A small drone's video transmitter makes up to 1.5 W of heat and hangs by heat-conducting tape from the part to be designed, which also closes the tail deck above it. From the craft's centre (x left, y aft), the transmitter's flat can covers x = ±5.5, y = 63.5 to 76. Its aerial plug, 2.5 mm across, stands at (3.8, 78.8) and must be reachable from above. Three bosses, level with the can's top, stand at (-9, 53), (-5, 83.8) and (10, 70); the first two have pilots for 2.2 mm tapping screws. A power plug of 10.2 x 5.2 mm rises at (11.5, 59), to 10.5 mm above the bosses, and is gripped by its broad faces. From y = 83.8 aft, the tail skid's socket rises on the right: level with the bosses' tops its inner face is at x = -7.9, and it leans outward from there. The propellers keep air moving in flight. Yearly need: 100.

Heat decides the material: aluminium 5052 sheet, 1 mm thick, spreads it from the can to the whole plate. The bosses and the can lie level, so a flat plate will do. It is laser-cut with no bends and anodised, which helps it radiate.

The outline takes what room the deck gives, about 680 mm², or 1,220 mm² on both faces without the patch that the can covers. In moving air at 25 W/m²K, 1.5 W warms it by 1.5 / (25 x 0.00122) = 49 K. Still air will be hotter and has to be tested.

Three cuts shape the edge. A notch from x = 0.5 to 7 behind the can leaves about 2 mm on either side of the aerial plug. Beside the power plug the plate stops at x = 5.5 and widens again only at y = 66, 4.4 mm behind the plug. That is too narrow for a finger, so the rear fingertip grips above the plate, where 9.5 mm of the plug stand free. It must not rest on the metal, which can burn: in air of 25 °C it reaches 25 + 49 = 74 °C in flight, and more after landing, when the propellers stand still and the plug is pulled. The craft's instructions have to say so. Two 2.6 mm holes take the screws, and the third boss only supports. Corners are rounded to 1 mm.

The third cut clears the skid's socket. A straight edge from (-9.5, 81) to (-7.3, 86.5) would run 0.5 mm into it: at y = 83.8 the edge would be at x = -8.4 and the socket's face is at -7.9. So the outline has a corner between them, at (-7.3, 83). That leaves 0.6 mm to the socket and 1 mm beside the screw hole, and costs 4 mm² of plate.

The model, in OpenSCAD:

```openscad
// Transmitter cover. Aluminium heat sink on the transmitter's can, open over the antenna's plug and cut back beside the power plug.

$fn = 96;

TAPPING_CLEAR = 2.6;
COVER = [[5.5, 50], [5.5, 66], [14, 66], [10.5, 79.5], [7, 79.5], [7, 76], [0.5, 76],
         [-2, 86.5], [-7.3, 86.5], [-7.3, 83], [-9.5, 81], [-15.5, 64], [-15.5, 50]];  // the corner at (-7.3, 83) clears the skid's socket
COVER_T = 1;
COVER_CORNER = 1;
COVER_SCREWS = [[-9, 53], [-5, 83.8]];


module outline(corners, radius) {
    // inner corners
    offset(r = -radius) offset(delta = radius)
        // outer corners
        offset(r = radius) offset(delta = -radius)
            polygon(corners);
}


module cover() {
    difference() {
        linear_extrude(COVER_T)
            outline(COVER, COVER_CORNER);
        for (p = COVER_SCREWS)
            translate(p)
                cylinder(h = 3 * COVER_T, r = TAPPING_CLEAR / 2, center = true);
    }
}

cover();
```
